This plate carries the outer ends of a breaker's charging and racking gear.

Datum: y from the frame's front, z from its floor, x from the middle. Room: x 94–98.2, to 130 at the housing.
- Housing face at y 135; 6.3 mm screws at (x, z) (116, 70), (114, 296).

At (y, z):
- Cam shaft's bush, 23, 10 long: (30, 126), 2,500 N down and forward, straight away from the closing spring's pivot; a separate 28 mm boss, welded to the inner face at x 88–94, backs it
- Closing spring's pivot, 12: (87, 325), 1,000 N up and rearward, straight away from the cam shaft
- Racking shaft, 20: (84, 90)
- Tie rod, 10: (108, 280)
- M5 screws: (69.8, 144.8); y −7 and 31 at z 51.2 and 77.2
- Guard's M5 pivot: (66, 80)
- 4 mm pins: (54, 81), (13.4, 92.4), (6.9, 67.7)
- Handle's 8 mm stop: from (56.3, 116.4), 44° upward about the cam shaft
- Racking nut's 10 mm stub: y 49.8 to 112.8, z 64.2
- Arms about (101, 180) sweep through, 34 mm forward, 41 mm rearward

The cam shaft sets its position. 3,000 a year.

Nearly every neighbour is a hole in one plane, so this is one flat plate with feet. It is 4 mm S235, laser-cut, so all centres come from one program and no die is needed. Once the boss is welded on, bearing holes are reamed, and pin holes drilled, in one jig.

Two feet, 30 mm high, are bent outward from the rear edge and lie on the housing. Their holes are 7.5 mm for 6.3 mm screws: the cam shaft lines the plate up first, and only then is it screwed down.

The sweeping arms need a deep notch in the rear edge, from z 142 to 214. In front of it about 54 mm of plate remain. The spring's pivot pulls on this neck with 1,000 N, some 10 mm off its middle, which makes only about 10 MPa.

Handle stop and nut stub run in slots with 0.2 mm of play, so the plate also ends the nut's travel and the handle's return. Zinc goes on after welding, with the bearing seats masked.

CAD program (CadQuery, mm):

```python
"""Outer plate."""

import math
import cadquery as cq


def spot(centre, radius, angle):
    """The point at that radius and angle from the centre."""
    return centre[0] + radius * math.cos(math.radians(angle)), centre[1] + radius * math.sin(math.radians(angle))


def heading(start, end):
    return math.degrees(math.atan2(end[1] - start[1], end[0] - start[0]))


def swung(point, angle, about=(0, 0)):
    return spot(about, math.dist(about, point), heading(about, point) + angle)


O = (0, 0)
HOUSING_FRONT = 135
CHAMBER_RIB_Z = 296
RACK_TRAVEL = 50
OUTER_PLATE_X = (94, 98)
PLATE_REAR = 127
OUTER_PLATE_SCREWS = [(116, 70), (114, CHAMBER_RIB_Z)]
SHAFT_D, BUSH_D, PIN_D, ROD_D, POST_D = 20, 23, 8, 10, 4
CAM_SHAFT = (30, 126)
TIE_ROD = (108, 280)
RATCHET_TEETH = 37
FIRST_TOOTH = -40
TOOTH = 360 / RATCHET_TEETH
HANDLE_SWING = 44
PAWL_PIVOT = spot(O, 44, -32)  # the pivot, with the tooth's face at 0 degrees
HOLD_PAWL_AT = FIRST_TOOTH + 10 * TOOTH
HOLD_PAWL = spot(CAM_SHAFT, math.hypot(*PAWL_PIVOT), heading(O, PAWL_PIVOT) + HOLD_PAWL_AT)
HANDLE_STOP = spot(CAM_SHAFT, 28, -20)
HANDLE_ANCHOR = (54, 81)
SPRING_ANCHOR = (87, 325)
RACK_SHAFT = (84, 90)
RACK_PITCH = 1.5
RACK_TURNS = 42
RACK_PLAY = 0.1
RACK_CRANK, RACK_IN, FORK_IN = 33, -40, -53  # the angles from plumb, when connected
RACK_SWING = math.degrees(math.asin((RACK_TRAVEL + RACK_PLAY) / RACK_CRANK + math.sin(math.radians(RACK_IN)))) - RACK_IN
FORK_SLOPES = [math.tan(math.radians(a)) for a in (FORK_IN, FORK_IN + RACK_SWING)]
RACK_DROP = RACK_TURNS * RACK_PITCH / (FORK_SLOPES[1] - FORK_SLOPES[0])  # of the screw, under the shaft
RACK_SCREW, NUT_Y = (83, RACK_SHAFT[1] - RACK_DROP), [RACK_SHAFT[0] + RACK_DROP * slope for slope in FORK_SLOPES]
THRUST_BLOCK_Y = (-7, 31)
THRUST_BLOCK_HOLES = (-13, 13)
THRUST_SCREWS = [(y, RACK_SCREW[1] + dz) for y in THRUST_BLOCK_Y for dz in THRUST_BLOCK_HOLES]
NUT_STUB_D = 10
GUARD_PIVOT = (66, 80)
GUARD_TAB = (-24.5, 51)
GUARD_W = 10
GUARD_SWING = 2
GUARD_ELBOW = (-12, GUARD_TAB[1])
GUARD_WAY = heading(GUARD_PIVOT, GUARD_ELBOW)
GUARD_STOP = swung(spot(spot(GUARD_PIVOT, 60, GUARD_WAY), (GUARD_W + POST_D) / 2, GUARD_WAY - 90), -GUARD_SWING, GUARD_PIVOT)
POST = {"guard": spot(GUARD_PIVOT, 45, GUARD_WAY)}
ANCHOR = {"guard": spot(POST["guard"], 30, GUARD_WAY - 90)}
THICKNESS = OUTER_PLATE_X[1] - OUTER_PLATE_X[0]


def side():
    """The plate's inner face, drawn in y, z."""
    return cq.Workplane("YZ", origin=(OUTER_PLATE_X[0], 0, 0))


def discs(diameter, *centres):
    return side().pushPoints(centres).circle(diameter / 2).extrude(THICKNESS)


def arc_slot(centre, start, sweep, width):
    radius, first = math.dist(centre, start), heading(centre, start)
    last = first + sweep
    inner, outer = radius - width / 2, radius + width / 2
    return (
        side()
        .moveTo(*spot(centre, outer, first))
        .threePointArc(spot(centre, outer, first + sweep / 2), spot(centre, outer, last))
        .threePointArc(spot(spot(centre, radius, last), width / 2, last + 90), spot(centre, inner, last))
        .threePointArc(spot(centre, inner, first + sweep / 2), spot(centre, inner, first))
        .threePointArc(spot(start, width / 2, first - 90), spot(centre, outer, first))
        .close()
        .extrude(THICKNESS)
    )


def nut_slot():
    """Guides a stub of the racking nut, and ends its travel."""
    width = NUT_STUB_D + 0.2
    return (
        side()
        .pushPoints([(sum(NUT_Y) / 2, RACK_SCREW[1])])
        .slot2D(NUT_Y[1] - NUT_Y[0] + width, width)
        .extrude(THICKNESS)
    )


def bracket(z):
    """A bent tab for a screw, with an inside radius of 4."""
    return (
        cq.Workplane("XY", origin=(0, 0, z - 15))
        .moveTo(OUTER_PLATE_X[0], PLATE_REAR - 2)
        .lineTo(OUTER_PLATE_X[0], HOUSING_FRONT - 8)
        .tangentArcPoint((8, 8), relative=True)
        .lineTo(126, HOUSING_FRONT)
        .lineTo(126, HOUSING_FRONT - 4)
        .lineTo(OUTER_PLATE_X[1] + 4, HOUSING_FRONT - 4)
        .tangentArcPoint((-4, -4), relative=True)
        .lineTo(OUTER_PLATE_X[1], PLATE_REAR - 2)
        .close()
        .extrude(30)
    )


def make_outer_plate():
    middle = sum(OUTER_PLATE_X) / 2
    notch = [(PLATE_REAR, 142, 3), (90, 142, 8), (72, 155, 8), (65, 187, 8), (78, 214, 8), (PLATE_REAR, 214, 3)]  # for the right pole's arms
    corners = [
        (-22, 45.5, 3), (PLATE_REAR, 45.5, 3), *notch, (PLATE_REAR, 345, 6), (62, 345, 8),
        (18, 220, 20), (2, 150, 20), (2, 102, 6), (-22, 83, 4),
    ]  # y, z and radius
    plate = side().polyline([(y, z) for y, z, _ in corners]).close().extrude(THICKNESS)
    for y, z, radius in corners:
        plate = plate.edges(cq.selectors.NearestToPointSelector((middle, y, z))).fillet(radius)

    for _, z in OUTER_PLATE_SCREWS:
        plate = plate.union(bracket(z))
    # the cam shaft lines the plate up before it is screwed down
    plate = plate.cut(
        cq.Workplane("XZ", origin=(0, HOUSING_FRONT, 0))
        .pushPoints(OUTER_PLATE_SCREWS)
        .circle(7.5 / 2)
        .extrude(HOUSING_FRONT - PLATE_REAR)
    )

    return (
        plate
        .cut(discs(BUSH_D, CAM_SHAFT))
        .cut(discs(SHAFT_D + 1, RACK_SHAFT))
        .cut(discs(12, SPRING_ANCHOR))
        .cut(discs(ROD_D + 0.2, TIE_ROD))
        .cut(discs(POST_D, HANDLE_ANCHOR, ANCHOR["guard"], GUARD_STOP))
        .cut(discs(5, GUARD_PIVOT))
        .cut(discs(5.2, HOLD_PAWL, *THRUST_SCREWS))
        .cut(arc_slot(CAM_SHAFT, HANDLE_STOP, HANDLE_SWING + 1, PIN_D + 0.2))
        .cut(nut_slot())
    )


result = make_outer_plate()
```
